Between a vacuum robot's wrist and its wafer blade, one part carries the blade and houses its sensor board. Datum is the rear wrist's axis, at the height of the wrist bracket's dowels; the blade lies toward -x. The bracket's face is at y = 17.5, with 3 mm dowels at x = 0 and -46, standing out 6.5 mm, and M3 screws at x = -19.5 and -26.5. The blade's underside is at z = 0.3. Levelling screws in it press down at (-159, 47), (-143, 47) and (-145, -8), and M3 screws pull it down at (-151, 47) and (-145.5, -1). The wafer's centre is (-256, 0); 200 mm wafers below it in a cassette must stay clear. The board is 92 by 17 mm, and needs a cover. Leads and the blade's suction tube arrive from the rear in one 6 mm bundle. The tube goes on to a barb on the blade's rear edge, at (-140, 8), and two probe leads enter the blade at y = 29. A crash pushes the blade's tip, at x = -364, sideways with 101 N. 300 a year.

It is a shallow milled 6061 box with a shelf, in one piece so that blade and wrist keep their places.

- **Box, 152.5 by 34.5 by 11.5 mm.** A pocket with a 2 mm floor takes the board on two posts. Notches let in the leads and the suction tube, and three M2 threads hold the cover.
- **Shelf.** It is 6 mm thick, and its top lies 0.8 mm under the blade, which is the room for levelling. Its front is an arc of 105 mm radius about the wafer's centre, 5 mm outside the wafers below.
- **Wrist joint.** One dowel has a round hole and the other a slot, so small errors in their spacing don't jam it.
- **Crash.** The tip's push makes 101 N × 341 mm = 34 N·m at the M3 pair. The contact face reaches 35 mm to each side of the screws, so they share about 980 N, and 1.1 kN with the push itself. The wall there is 7 mm thick and gives them full threads.

CAD program (FreeCAD, mm):

```python
"""Carrier. x and y count from the brief's datum; the datum's height, that of the bracket's dowels, is z = 40.5 here."""

import math
import FreeCAD as App
import Part
from FreeCAD import Vector

UP = Vector(0, 0, 1)
BACK = Vector(0, 1, 0)
PITCH = {2: 0.4, 2.5: 0.45, 3: 0.5, 4: 0.7, 5: 0.8, 6: 1, 12: 1}

SPAN = 46
WRISTS = [(-SPAN, 0), (0, 0)]
WRIST_BAR_SCREWS, WRIST_BAR_MID = [-SPAN / 2 + side * 3.5 for side in (-1, 1)], 40.5
WRIST_BAR_DOWELS = [x for x, _ in WRISTS]
CARRIER_SLOT = (3.02, 1)  # for the front dowel: width, and room along the bar
CARRIER_X = (-139.5, 13)
CARRIER_Y = (17.5, 52)
CARRIER_END = 34
CARRIER_TOP = 45.5
POCKET_X, POCKET_Y, POCKET_FLOOR = (-131, 5), (24.5, 49), 36
COVER_SCREWS = [(-135.5, 43), (-70, 21), (9, 43)]
LEAD_NOTCH, TUBE_NOTCH_X, NOTCH_FLOOR = (29, 6), (-116, -92), 39.5
SENSOR_BOARD_AT = (-70, 40)
SENSOR_BOARD_Z = 38.5
SENSOR_BOARD_SCREWS = [(-43, 3), (43, 3)]
WAFER_X = -256
SHELF_R = 105  # about the wafer's centre: the shelf stays 5 clear of the wafers below in a cassette
BLADE_ROOT = -140
BLADE_HEEL = [(-164, -52), (BLADE_ROOT, -12)]
BLADE_END = 41.3
SHEET_T = 0.5
BLADE_SCREWS = [(-151, 47), (-145.5, -1)]
LEVELLING_GAP = 0.8


def rods(d, z0, z1, at):
    return [Part.makeCylinder(d / 2, z1 - z0, Vector(x, y, z0), UP) for x, y in at]


def block(xs, ys, zs):
    return Part.makeBox(xs[1] - xs[0], ys[1] - ys[0], zs[1] - zs[0], Vector(xs[0], ys[0], zs[0]))


def both(size, middle=0):
    return middle - size / 2, middle + size / 2


def upright_edges(shape):
    return [e for e in shape.Edges if e.BoundBox.XLength < 0.01 and e.BoundBox.YLength < 0.01]


def tapped(size, depth, places, z):
    """A blind thread, with its core drilled two pitches further."""
    core = size - PITCH[size]
    bottom = z - depth - 2 * PITCH[size]
    point = core / 2 * math.tan(math.radians(20))
    cutters = []
    for x, y in places:
        thread = Part.makeCylinder(size / 2, depth, Vector(x, y, z - depth))
        drill = Part.makeCylinder(core / 2, z - bottom, Vector(x, y, bottom))
        tip = Part.makeCone(0, core / 2, point, Vector(x, y, bottom - point))
        cutters.append(thread.fuse([drill, tip]))
    return cutters


SHELF_TOP = BLADE_END - SHEET_T - LEVELLING_GAP
SENSOR_BOARD_POSTS = [(SENSOR_BOARD_AT[0] + x, SENSOR_BOARD_AT[1] + y) for x, y in SENSOR_BOARD_SCREWS]


def carrier_slot(depth):
    r = CARRIER_SLOT[0] / 2
    x0, x1 = both(CARRIER_SLOT[1], WRIST_BAR_DOWELS[0])
    y, z = CARRIER_Y[0], WRIST_BAR_MID
    a, b = Vector(x0, y, z - r), Vector(x1, y, z - r)
    c, d = Vector(x1, y, z + r), Vector(x0, y, z + r)
    wire = Part.Wire([
        Part.LineSegment(a, b).toShape(),
        Part.Arc(b, Vector(x1 + r, y, z), c).toShape(),
        Part.LineSegment(c, d).toShape(),
        Part.Arc(d, Vector(x0 - r, y, z), a).toShape(),
    ])
    return Part.Face(wire).extrude(BACK * depth)


heel, wall = BLADE_HEEL[1][1], POCKET_Y[0] - CARRIER_Y[0]
carrier = block(CARRIER_X, CARRIER_Y, (CARRIER_END, CARRIER_TOP))

# The shelf, hollowed around the wafer
corners = [Vector(x, y, CARRIER_END) for x, y in [
    (WAFER_X + math.sqrt(SHELF_R**2 - heel**2), heel),
    (CARRIER_X[0], heel),
    (CARRIER_X[0], CARRIER_Y[0] - 6),
    (CARRIER_X[0] + 6, CARRIER_Y[0]),
    (CARRIER_X[0] + 6, CARRIER_Y[1]),
    (WAFER_X + math.sqrt(SHELF_R**2 - CARRIER_Y[1]**2), CARRIER_Y[1]),
]]
edges = [Part.LineSegment(p, q).toShape() for p, q in zip(corners, corners[1:])]
edges.append(Part.Arc(corners[-1], Vector(WAFER_X + SHELF_R, 0, CARRIER_END), corners[0]).toShape())
shelf = Part.Face(Part.Wire(edges)).extrude(UP * (SHELF_TOP - CARRIER_END))
shelf = shelf.makeFillet(2, [
    e for e in upright_edges(shelf)
    if e.CenterOfMass.x < WAFER_X + SHELF_R - 0.1 or e.CenterOfMass.y < heel + 0.1
])
carrier = carrier.fuse(shelf).removeSplitter()

pocket = block(POCKET_X, POCKET_Y, (POCKET_FLOOR, CARRIER_TOP))
pocket = pocket.makeFillet(3.2, upright_edges(pocket))
carrier = carrier.cut(pocket)

lead_y = both(LEAD_NOTCH[1], LEAD_NOTCH[0])
carrier = carrier.cut(block((CARRIER_X[0], POCKET_X[0] + 5), lead_y, (SHELF_TOP, CARRIER_TOP)))
carrier = carrier.cut(block((POCKET_X[1] - 5, CARRIER_X[1]), lead_y, (NOTCH_FLOOR, CARRIER_TOP)))
carrier = carrier.cut(block(TUBE_NOTCH_X, (CARRIER_Y[0], POCKET_Y[0]), (SHELF_TOP, CARRIER_TOP)))

carrier = carrier.fuse(rods(5, POCKET_FLOOR, SENSOR_BOARD_Z, SENSOR_BOARD_POSTS)).removeSplitter()

holes = rods(2, CARRIER_END, SENSOR_BOARD_Z, SENSOR_BOARD_POSTS)
holes += rods(3, CARRIER_END, SHELF_TOP, BLADE_SCREWS)
holes += tapped(2, 5, COVER_SCREWS, CARRIER_TOP)
holes += [
    Part.makeCylinder(3 / 2, wall, Vector(x, CARRIER_Y[0], WRIST_BAR_MID), BACK)
    for x in (*WRIST_BAR_SCREWS, WRIST_BAR_DOWELS[1])
]
holes.append(carrier_slot(wall))
for hole in holes:
    carrier = carrier.cut(hole)

result = carrier.removeSplitter()
Part.show(result)
```
